Under the turning joint of a robot, the cables lie in a slack loop inside the hollow base. Design the tray that keeps this loop off the floor.

Datum: the joint's vertical axis at floor level, x forward, y across. The base offers two flat ledges facing down, 8 above the floor, from y = 166 to 180 on each side and about 270 long. Each has two M5 threads, at x = ±90, y = ±173. Elsewhere the room is round, with a radius of 240.

The loop weighs about 2 kg. Its centreline lies between radii of 117 and 168, and it creeps a little whenever the joint turns. While the base stands on trestles, a fitter must still reach up through the middle with the tray on. Nothing may touch the floor. Dry, dusty air; 200 a year.

Height decides the thickness. Below the ledges there are 8 mm, and an M5 socket head takes 5. With 2 mm sheet the heads end 1 mm above the floor; with 3 mm they would touch it.

The tray is one flat piece of DC01, laser cut, deburred and zinc plated. The load is only 2 kg, so it needs no bent edges.

Its outline is an eight-sided plate, 430 × 358. The long sides reach y = 179 and lie on the ledges; the slanted corners stay inside the round room, at a radius of no more than 230. Four 5.5 holes match the threads.

In the middle is a 222 hole for the fitter's hand and arm. Its radius of 111 stays inside the loop's centreline, so the cables still rest on sheet.

The rim of this hole can't stay a bare laser-cut edge. The loop's centreline comes within 6 mm of it, so cables creep across the edge and could chafe through, and it could cut the fitter's arm. All the tray's edges are therefore deburred after cutting and before plating, and a rubber edge trim for 2 mm sheet, about 700 long, is then pressed on the rim. It reaches no more than 3 mm below the sheet, which leaves 3 mm to the floor, and no more than 3 mm into the hole, which leaves 216 for the arm.

The part in OpenSCAD (millimetres):

```openscad
// Harness tray, drawn upside down: z = 0 is its upper face, which lies against the ledges 8 above the floor, and Z points down.

$fn = 96;
eps = 0.01;

CLEARANCE = 5.5;  // M5
SIDES = [-1, 1];

BASE_OPENING = 222;
TRAY_SHEET = 2;
TRAY_LEDGE = 173;
TRAY_OUTLINE = mirrored([[215, 80, 10], [120, 179, 6], [-120, 179, 6], [-215, 80, 10]]);
TRAY_SCREWS = [for (a = SIDES, b = SIDES) [a * 90, b * TRAY_LEDGE]];

// An outline from its half on +Y.
function mirrored(half) = concat(
    half,
    [for (i = [len(half) - 1 : -1 : 0]) [half[i][0], -half[i][1], half[i][2]]]
);

function xy(p) = [p[0], p[1]];
function unit(v) = v / norm(v);

// The arc that rounds corner p, counterclockwise from the side of before to that of after.
function arc(before, p, after, r, steps = 24) =
    let (
        u = unit(before - p),
        v = unit(after - p),
        half = acos(u * v) / 2,
        centre = p + unit(u + v) * r / sin(half),
        start = p + u * r / tan(half) - centre,
        from = atan2(start[1], start[0]),
        sweep = 180 - 2 * half
    )
    [for (i = [0 : steps])
        let (t = from + sweep * i / steps)
        centre + r * [cos(t), sin(t)]];

// A closed outline; the third figure rounds that corner.
module outline(points) {
    n = len(points);
    polygon([
        for (i = [0 : n - 1])
            each arc(xy(points[(i + n - 1) % n]), xy(points[i]), xy(points[(i + 1) % n]), points[i][2])
    ]);
}

module hole(d) {
    translate([0, 0, -eps])
        cylinder(d = d, h = TRAY_SHEET + 2 * eps);
}

// All edges are deburred before plating; the rim of the hand hole then takes a rubber edge trim, which isn't drawn
difference() {
    linear_extrude(TRAY_SHEET)
        outline(TRAY_OUTLINE);

    for (p = TRAY_SCREWS)
        translate(p)
            hole(CLEARANCE);

    hole(BASE_OPENING, $fn = 360);
}
```
